Wanted: the gripping face on the tail of a wrist strap. The strap passes round a buckle bar and folds back, and this piece holds the tail on a loop-faced tape beneath it.

- The strap is 40 mm wide; its tail is 84 mm long from the bar on a wrist 198 mm round.
- The loop face is 38 mm wide and lies opposite the last 50 mm of that tail. Each millimetre more of girth takes up to 2 mm off this overlap.
- Wrists 140 to 210 mm round; on the thin ones a second hook tape, sewn to the strap between this one and the loop face, takes over. Strap pull 8 N, in shear.
- Opened and closed several times a day, near sweat.
- 200 a year.

On the thickest wrist, 210 mm, the overlap is at least 50 − 24 = 26 mm. I make the tape as wide as the loop face, 38 mm, so the pull is spread over 26 x 38 = 990 mm². At 8 N that is about 0.008 N/mm² of shear, a light load for hook and loop, which leaves room for wear and lint.

The tape is about 57 mm long and runs to the tail's tip, so that the end can't lift and catch. The 25 mm of tail next to the bar stay bare, since on this wrist the loop face begins farther on.

On wrists under about 178 mm the end does lift, and that is a miss. The loop face is 91 mm long, so on the 198 mm wrist 91 − 50 = 41 mm of it lie beyond the tip, and 20 mm less of girth use them up. At 140 mm the tip is 2 x 58 − 41 = 75 mm past the loop face: the second tape holds the strap, but this one hangs free with its hooks bare. For such a wearer the tail must be cut off where the loop face ends, and the cut sealed; that strap then no longer fits a thick wrist.

It is fabric hook tape 1.5 mm thick, cut to length with sealed edges. It stands 1 mm inside the strap's edges, which keeps the hooks off the sleeve.

CAD program (CadQuery, mm):

```python
"""Hook tape, curved as worn. The origin is on the skin at the crown of the wrist, not at the bar: x runs along the arm, -y to the thumb, z up."""

import math
import cadquery as cq

COVER_T, WEB_T = 0.4, 1
PANEL_T = 2 * COVER_T + WEB_T
CROWN = 8  # the flat along the middle, to the thumb's side
NEAR_ROLL = [CROWN, (43, -28)]
CUFF_COURSE = [*NEAR_ROLL, 1.2, (11, -36), 1.5]
WRIST_CENTRE, STRAP_R = (-2.9, -24), 34
STRAP_T = 1.5
HOOK_W = 38
HOOK_T = 1.5
STRAP_RETURN = 100
HOOK_FROM = 14
BUCKLE_T = 3.4
BAR_AT = 14.5
FLANGE_T = 0.8
BUCKLE_FOOT = (PANEL_T - FLANGE_T) / 2


def way(degrees):
    return cq.Vector(math.cos(math.radians(degrees)), math.sin(math.radians(degrees)))


def advance(point, heading, step):
    """Point and heading after one step of a course."""
    if not isinstance(step, tuple):
        return point + way(heading) * step, heading
    radius, turn = math.copysign(step[0], step[1]), step[1]
    return point + (way(heading + 90) - way(heading + turn + 90)) * radius, heading + turn


def cuff_edge():
    """Point and heading at which the cuff ends on the thumb side."""
    point, heading = cq.Vector(0, 0), 0
    for step in CUFF_COURSE:
        point, heading = advance(point, heading, step)
    return point, heading


def buckle_plane():
    """On the cuff's edge: x along the arm, y up the cuff, z outward."""
    edge, heading = cuff_edge()
    normal = way(heading + 90)
    return cq.Plane(origin=(0, -edge.x, edge.y), xDir=(1, 0, 0), normal=(0, -normal.x, normal.y))


def bar_centre():
    bar = buckle_plane().toWorldCoords((0, -BAR_AT, BUCKLE_FOOT + BUCKLE_T / 2))
    return cq.Vector(bar.y, bar.z)


def strap_turn():
    """Turn of the strap round the wrist before it runs straight to the buckle's bar."""
    to_bar, radius = bar_centre() - cq.Vector(*WRIST_CENTRE), STRAP_R + STRAP_T + HOOK_T
    return math.degrees(math.atan2(to_bar.y, -to_bar.x) - math.acos(radius / to_bar.Length)) + 180


def on_wrist(radius, degrees):
    """Point on a circle about the centre of the wrist."""
    point = way(degrees) * radius
    return point.x, point.y


inner = STRAP_R + STRAP_T + HOOK_T
outer = inner + HOOK_T
start = HOOK_FROM - strap_turn()
end = STRAP_RETURN - strap_turn()
middle = (start + end) / 2
width = HOOK_W

result = (
    cq.Workplane("YZ", origin=(0, *WRIST_CENTRE))
    .moveTo(*on_wrist(outer, start))
    .threePointArc(on_wrist(outer, middle), on_wrist(outer, end))
    .lineTo(*on_wrist(inner, end))
    .threePointArc(on_wrist(inner, middle), on_wrist(inner, start))
    .close()
    .extrude(width / 2, both=True)
)
```
